We need the seal between a filter fan's flange and the painted wall of a control cabinet. Dust and splashes must stay out (IP54).

The flange has an endless groove for it, 3.6 mm wide and 1.2 mm deep. The groove's outer line is a 194.6 mm square with 7 mm corner radii. Once the unit has latched, the flange stands between 0.3 and 0.95 mm off the wall, depending on sheet thickness, and the seal has to close that whole range. The fitter pushes the unit home by hand, so it must yield easily. It stays squeezed for years.

Our shop can't lay a liquid seal onto the flange. Quantity: 60,000 a year.

A gap that varies by 0.65 mm under a hand push calls for soft foam rather than solid rubber. I choose skinned polyurethane, foamed in a shut mould as one endless ring, so there is no joint to leak. It is glued into the groove.

The bead fills the groove's 3.6 mm width and is 3 mm high, so 1.8 mm stands proud. At the 0.3 mm gap it is squeezed by 1.5 mm, or 50%; at 0.95 mm by 0.85 mm, or 28%.

The crown's edges are rounded at 1.6 mm, so first contact is a narrow line that yields easily. The rounding starts 1.4 mm above the foot, just clear of the groove, so the groove holds full square sides. The mould parts at the flat foot, which keeps flash off the sealing crown.

The part in FreeCAD (millimetres):

```python
"""Gasket. The origin is on the centre line of the groove's square; z points to the wall, and the flange's face
with the groove lies at z = 6.5 (SEAL_Z)."""

import FreeCAD as App
import Part
from FreeCAD import Vector

SEAL_Z = 6.5
GASKET, GASKET_W, GASKET_R = 97.3, 3.6, 7
GASKET_H, GASKET_SUNK = 3, 1.2


def rounded_block(half, radius, height):
    z = SEAL_Z - GASKET_SUNK
    block = Part.makeBox(2 * half, 2 * half, height, Vector(-half, -half, z))
    corners = [e for e in block.Edges if abs(e.CenterOfMass.z - (z + height / 2)) < 0.01]
    return block.makeFillet(radius, corners)


def gasket_ring(height):
    outer = rounded_block(GASKET, GASKET_R, height)
    inner = rounded_block(GASKET - GASKET_W, GASKET_R - GASKET_W, height)
    return outer.cut(inner)


gasket = gasket_ring(GASKET_H)
top = SEAL_Z - GASKET_SUNK + GASKET_H
top_edges = [e for e in gasket.Edges if abs(e.CenterOfMass.z - top) < 0.01]
gasket = gasket.makeFillet(1.6, top_edges)

result = gasket
Part.show(result)
```
